The free end of a push-on paint roller needs a cap that bears on the axle and houses the clamp that keeps the roller on. Take the core's end face as datum, with depths inwards. The core is PP, with 48 mm bore and 52 mm outside. The plated 8 mm steel axle ends at 1 mm depth. A tube of 11 mm outside, which guides the axle in, ends at 23.5 mm and must be centred. The clamp grips the axle from 7 to 14 mm depth, is up to 12 mm across, and stands still while the cap turns; it needs 0.5 mm of float each way. It goes in from outside, and a PP plug 28 mm across and 8 mm high then closes it in, flush with the cap's face at 1.5 mm outside the datum. The bearing takes 25 N. Pulling the roller off loads the clamp's room with up to 75 N, and pushing it on loads the plug with up to 170 N outwards. Paint must stay out. Yearly need: 300,000.

The cap is injection moulded in PP, to weld to both core and plug, with all its steps opening towards one face or the other, so no slide is needed.

From the face inwards comes a 28 mm cup with its ledge at 6.5 mm depth, then a chamber 13 mm wide and 8 mm deep. That is the clamp's 7 mm plus 1 mm of float. The chamber's floor pushes the clamp off the axle when the roller is pulled.

Below lies the bearing, 8.25 mm with a 3 mm land, at 1 MPa under 25 N. A socket behind it takes the guide tube with a light press, and leaves 1 mm beyond the tube's end so that a long tube can't hold the cap off.

Two weld bands, each 2.5 mm long, seal all round: 0.5 mm of interference in the core and 0.3 mm at the plug. The push of 170 N shears the plug's weld, the smaller one, with 170 / (π × 28 × 2.5) = 0.8 MPa, and the core's weld with 170 / (π × 48 × 2.5) = 0.5 MPa.

CAD program (FreeCAD, mm):

```python
"""Outer cap. A bevel rings the plug. The cup narrows to the band that welds to the plug, and under it lies the clamp sleeve"""

import FreeCAD as App
import Part
from FreeCAD import Vector

WIRE_D = 8
PRESS, WELD = 0.2, 0.3  # interference on diameter: of a press fit, and of the shear joint that melts in an ultrasonic weld
CORE_WELD = 0.5  # the same for the caps' shear joints in the core, whose extruded bore scatters more than a moulded one
PLAY = 0.25  # clearance in bearings and pilots, on diameter
DRAFT = 0.01  # slope of moulded walls
CORE_D = 52
CORE_WALL = 2
GUIDE_D = 11
CLAMP_L = 7
WALL, FLANGE_D, PLUG_D, MOUTH, CORNER_R = 1.5, 56, 28, 1.2, 0.6
SKIRT_L, SKIRT_T, BAND = 12, 1.4, 2.5  # a pilot, and at its root the band that is welded
WEB = 2
CUP_Z = -6.5
FLOAT = 1
CHAMBER_D = 13
BEARING_L, LAND, SEAT_L, LEAD_IN = 7, 3, 8, 1  # the bearing and its cylindrical land, then the guide tube's seat
PAD_Z, CHAMBER_Z = WALL - WEB, CUP_Z - CLAMP_L - FLOAT
BEARING_Z = CHAMBER_Z - BEARING_L
SHOULDER_Z = BEARING_Z - LEAD_IN
HUB_Z, HUB_D = SHOULDER_Z - SEAT_L, GUIDE_D - PRESS + 2 * WALL


def end_cap(face_side, hidden_side):
    """Flange, skirt and bearing hub. The two lists of (r, z) lead from the face to the hub, and back on the hidden side."""
    bore, seat, core = (WIRE_D + PLAY) / 2, (GUIDE_D - PRESS) / 2, CORE_D / 2 - CORE_WALL
    band, pilot, lean = core + CORE_WELD / 2, core - PLAY / 2, SKIRT_L * DRAFT
    hub = [(bore + 0.05, CHAMBER_Z), (bore, BEARING_Z + LAND), (bore, BEARING_Z), (bore + LEAD_IN / 2, SHOULDER_Z), (seat, SHOULDER_Z),
           (seat, SHOULDER_Z - BAND), (seat + 0.07, HUB_Z + 2 * LEAD_IN), (seat + LEAD_IN, HUB_Z), (HUB_D / 2, HUB_Z)]
    rim = [(pilot - SKIRT_T, -SKIRT_L), (pilot - LEAD_IN / 2, -SKIRT_L), (pilot - lean, LEAD_IN - SKIRT_L), (pilot, -BAND - 0.3),
           (band, -BAND), (band, 0), (FLANGE_D / 2, 0)]
    inner = [*hidden_side, (pilot - SKIRT_T - lean, PAD_Z)]
    edge = (FLANGE_D / 2, WALL)
    rounded = [Vector(r, 0, z) for r, z in [*inner, edge]]
    outline = [*face_side, *hub, *inner, *rim, edge, face_side[0]]
    profile = Part.Face(Part.makePolygon([Vector(r, 0, z) for r, z in outline]))
    cap = profile.revolve(Vector(0, 0, 0), Vector(0, 0, 1), 360)
    corners = [e for e in cap.Edges
               if e.isClosed() and any(e.Vertexes[0].Point.distanceToPoint(p) < 1e-4 for p in rounded)]
    return cap.makeFillet(CORNER_R, corners)


cup, band, chamber = PLUG_D / 2, (PLUG_D - WELD) / 2, CHAMBER_D / 2

result = end_cap([(cup + MOUTH, WALL), (cup + 0.12, WALL - MOUTH / 2), (cup + 0.03, CUP_Z + BAND + 0.2), (band, CUP_Z + BAND), (band, CUP_Z),
                (chamber + 0.1, CUP_Z), (chamber, CHAMBER_Z)],
               [(HUB_D / 2 + 0.2, CHAMBER_Z - WEB - 1), (chamber + WALL, CHAMBER_Z - 1), (chamber + WALL + 0.1, CUP_Z - WEB),
                (cup + WALL, CUP_Z - WEB), (cup + WALL + 0.15, PAD_Z)])
Part.show(result)
```
